Each pole of a motor contactor is closed by a moving bar that joins two fixed contacts. Design that bar. It carries 7 A at 400 V, and four in each unit make 2,000,000 a year.

Take the middle of the bar's rear face as datum. Two silver-nickel tips, 3 mm in diameter and 0.8 mm thick, must sit on that face at 7.2 mm to either side, opposite the fixed ones. A coil spring, 2.3 mm inside and 3 mm outside, presses on the middle of the front face with up to 2.8 N and must stay centred.

A plastic carrier 8 mm thick holds the bar across its middle. The bar is passed endways through a window 4.8 mm wide and 4 mm high, then drops into a seat 3.6 mm wide. There it must not slide out lengthways, yet must lift 1 mm freely when the tips touch. The arc chamber around it is 7.3 mm wide and 22.3 mm long. Cabinet air reaches 60 °C.

Current, spring force and location all meet in a flat bar, so it can be blanked from strip in one progressive die. Brass C260 conducts well enough for 7 A, stamps cleanly and takes the welded tips.

The bar is 18 x 4.6 x 1 mm. Its ends leave 0.8 mm beside each 3 mm tip and still pass the 4.8 mm window. The middle narrows to 3.4 mm over a length of 8.5 mm. This waist drops into the 3.6 mm seat, and its shoulders stand 0.25 mm clear of the 8 mm carrier at each end, so the bar can lift but cannot slide out. Away from the spring's peg, the current density in the waist is 7 / (3.4 x 1) = 2.1 A/mm².

A half-sheared peg, 1.8 mm in diameter and 0.5 mm high, centres the spring without another part. The spring bends the bar with 1.4 x 7.2 = 10 N mm. If only the 1.6 mm of brass beside the peg carried that, the stress would be 10 / (1.6 x 1² / 6) = 38 MPa, which brass stands easily.

The model, in FreeCAD:

```python
"""Bridge."""

import FreeCAD as App
import Part
from FreeCAD import Vector

BRIDGE_L, BRIDGE_W, BRIDGE_T, BRIDGE_R, WAIST_L, WAIST_W = 18, 4.6, 1, 2, 8.5, 3.4
DIMPLE_D, DIMPLE_H = 1.8, 0.5


def both_sides(half):
    """An outline from its right half."""
    return [*half, *[(-u, v) for u, v in reversed(half)]]


def waisted(width, length, waist_w, waist_l):
    """A rectangle with a notch in each side."""
    quarter = [(waist_w / 2, waist_l / 2), (width / 2, waist_l / 2), (width / 2, length / 2)]
    return both_sides([*[(u, -v) for u, v in reversed(quarter)], *quarter])


def upright_edges(shape, y):
    """The vertical edges at a distance y to either side of the middle."""
    return [
        e for e in shape.Edges
        if e.BoundBox.ZLength > BRIDGE_T / 2
        and e.BoundBox.XLength < 0.01
        and abs(abs(e.CenterOfMass.y) - y) < 0.01
    ]


BRIDGE_OUTLINE = waisted(BRIDGE_W, BRIDGE_L, WAIST_W, WAIST_L)

points = [Vector(u, v, 0) for u, v in BRIDGE_OUTLINE]
bridge = Part.Face(Part.makePolygon(points + points[:1])).extrude(Vector(0, 0, BRIDGE_T))
bridge = bridge.makeFillet(BRIDGE_R, upright_edges(bridge, BRIDGE_L / 2))
bridge = bridge.makeFillet(BRIDGE_T / 4, upright_edges(bridge, WAIST_L / 2))

# A half-sheared peg centres the contact spring
bridge = bridge.fuse(Part.makeCylinder(DIMPLE_D / 2, BRIDGE_T + DIMPLE_H)).removeSplitter()
bridge = bridge.cut(Part.makeCylinder(DIMPLE_D / 2, DIMPLE_H))

result = bridge
Part.show(result)
```
